The panel closes one flank of a pallet truck's body and joins its cross members; 300 are needed a year. Lengths run forward from the rear bulkhead's back face, heights from the floor. That bulkhead's top is at height 829. A second one stands at 296 to 306 mm, a deck at height 175 to 195 runs forward from it, and a nose plate continues the flank from 502. Above the deck's top the second bulkhead stays 14 mm clear of the panel, since the hood's flank passes between them. A bumper rail needs three M6 threads at height 72, at 215.5, 345.5 and 475.5. A charging plate centred at 137, height 515, needs four M6 threads on 160 x 100 mm and a way for its 24 mm cable gland. Inside, a lift-off lid's rim hangs at height 772, back from 230. The hood's screws, at 449 and heights 225 and 330 with 18 mm washers, must stay accessible. Expect a 1 kN knock; keep 40 mm off the floor.

Everything here lies in one plane, so the panel is a single laser-cut plate of 6 mm S235, welded to the bulkheads, deck and nose plate. Above the deck only the rear bulkhead and the panel's foot hold it, so a knock is worst at the free upper front corner. There 1 kN bends the plate across a slanting line, some 720 mm long, from the foot of the rear tab to the step at the deck's top. The corner stands 215 mm off that line, which gives 215 N m and 50 MPa on average. Even four times that at the line's ends, 200 MPa, stays below the steel's 235 MPa.

The outline follows the neighbours. The lower edge is at 50 mm. The front edge meets the nose plate up to the deck's top, then steps back to 431 mm. That leaves 12 mm beside the hood screws' washers. From there the edge sweeps up and back in large radii.

Along the lid the top edge stands 4 to 16 mm above the rim, so the lid can't slide outward. A narrow tab at the rear rises to the bulkhead's full 829 mm for its weld.

The seven M6 threads are cut straight into the plate, and a 30 mm hole passes the gland. The edges are broken on the router, since hands meet them, and the panel is powder coated with the chassis.

The part in CadQuery (millimetres):

```python
"""Near side panel. X = 283 is the rear bulkhead's back face, Y = 0 the middle of the plate, and Z the height above the floor."""

import cadquery as cq

PANEL_T = 6
SKIRT_LOW = 50
REAR_X = 283
DECK_TOP = 195
PANEL_END = 785
SIDE_PANEL = [(REAR_X, SKIRT_LOW), (PANEL_END, SKIRT_LOW), (PANEL_END, DECK_TOP), (714, DECK_TOP, 6), (682, 460, 1200), (618, 770, 125), (312, 788, 30), (296, 829), (REAR_X, 829)]
RAIL_X = (307, 950)
RAIL_SCREW_STEP = 130
RAIL_SCREW_Z = 72
RAIL_MID = sum(RAIL_X) / 2
CONTACTS_X = 420
CONTACTS_Z = 515
CONTACTS_HOLES = (160, 100)


def outline(corners):
    """A sketch with straight sides, rounded at the corners that have a radius."""
    points = [c[:2] for c in corners]
    sketch = cq.Sketch().polygon([*points, points[0]])
    for u, v, radius in (c for c in corners if len(c) > 2):
        sketch = sketch.reset().vertices(cq.selectors.NearestToPointSelector((u, v, 0))).fillet(radius)
    return sketch.reset()


result = (
    cq.Workplane("XZ")
    .workplane(offset=-PANEL_T / 2)
    .placeSketch(outline(SIDE_PANEL))
    .extrude(PANEL_T)
    .faces("<Y").workplane(origin=(RAIL_MID, 0, RAIL_SCREW_Z))
    .rarray(RAIL_SCREW_STEP, 1, 3, 1)
    .hole(6)
    .faces("<Y").workplane(origin=(CONTACTS_X, 0, CONTACTS_Z))
    .rarray(*CONTACTS_HOLES, 2, 2)
    .hole(6)
    .faces("<Y").workplane(origin=(CONTACTS_X, 0, CONTACTS_Z))
    .hole(30)
)
```
